The tail of our underwater vehicle is heavy. Please design a float that lifts at least 1.2 kg in sea water and sits inside the flooded tail cone, around the motor pod.

Distances run aft from the cone's wide rim. The cone is 172.4 mm inside at the rim, curves in from about +24, is 159 mm at +75 and then tapers straight to 91.5 mm at +202. The pod has a 94 mm flange with screw heads up to +32, and is 64 mm in diameter from there to +192. An anode near the cone's wall ends at +30.

The float is fixed in the cone before the cone slides forward over the pod. Water must keep flowing round the pod, because it cools the motor. Depth is 50 m, with a test at 0.75 MPa. We build 20 vehicles a year.

Rigid closed-cell PVC foam of 200 kg/m³, a grade for 200 m, keeps its volume at the test pressure. It is turned from a block, so no mould is needed.

The block runs from +34 to +190, which clears the anode and the flange screws. Its outside is 168 mm for the first 12 mm, so it passes the cone's rim. Two tapers then follow the cone, with 0.2 mm a side left for the bond where the straight taper starts and at the aft end.

The bore is 72 mm, which leaves 4 mm of moving water round the 64 mm pod. It also lets the cone slide on without touching.

That makes about 1.75 litres. The lift is 1.75 × (1.025 − 0.2) = 1.44 kg, against the 1.2 asked.

The part in OpenSCAD (millimetres):

```openscad
// Buoyancy block. Its z runs aft from its wide face, which lies at +34 from the cone's rim.
// Stations run aft from the vehicle's nose tip; the rim is at 1070.

$fn = 192;

HULL_R = 90;
SHOULDER_STATION = 1120;
CONE_ANGLE = 15;
SKIN = 3.5;  // wall of the cone
SLIP = 0.2;  // play a side where a printed piece slips on
LIP_R = 86;
GUARD_START = 1290;
CONE_THROAT = GUARD_START - 18;

// it lifts the heavy tail; the sea passes between it and the pod
FOAM_STATIONS = [1104, 1116, 1145, 1260];
FOAM_R = 84;
FOAM_BORE_R = 36;

function cone_r(station) = HULL_R - (station - SHOULDER_STATION) * tan(CONE_ANGLE);

function cone_inner_r(station) =
    let (share = (station - SHOULDER_STATION) / (CONE_THROAT - SHOULDER_STATION))
    (1 - share) * (LIP_R + SLIP) + share * (cone_r(CONE_THROAT) - SKIN);

// The outline (radius, z) of a turned piece.
FOAM_OUTSIDE = [
    for (k = [0 : len(FOAM_STATIONS) - 1])
        [k < 2 ? FOAM_R : cone_inner_r(FOAM_STATIONS[k]) - SLIP,
         FOAM_STATIONS[k] - FOAM_STATIONS[0]]
];
FOAM_LENGTH = FOAM_STATIONS[3] - FOAM_STATIONS[0];

module block() {
    rotate_extrude()
        polygon(concat(
            [[FOAM_BORE_R, 0]],
            FOAM_OUTSIDE,
            [[FOAM_BORE_R, FOAM_LENGTH]]
        ));
}

block();
```
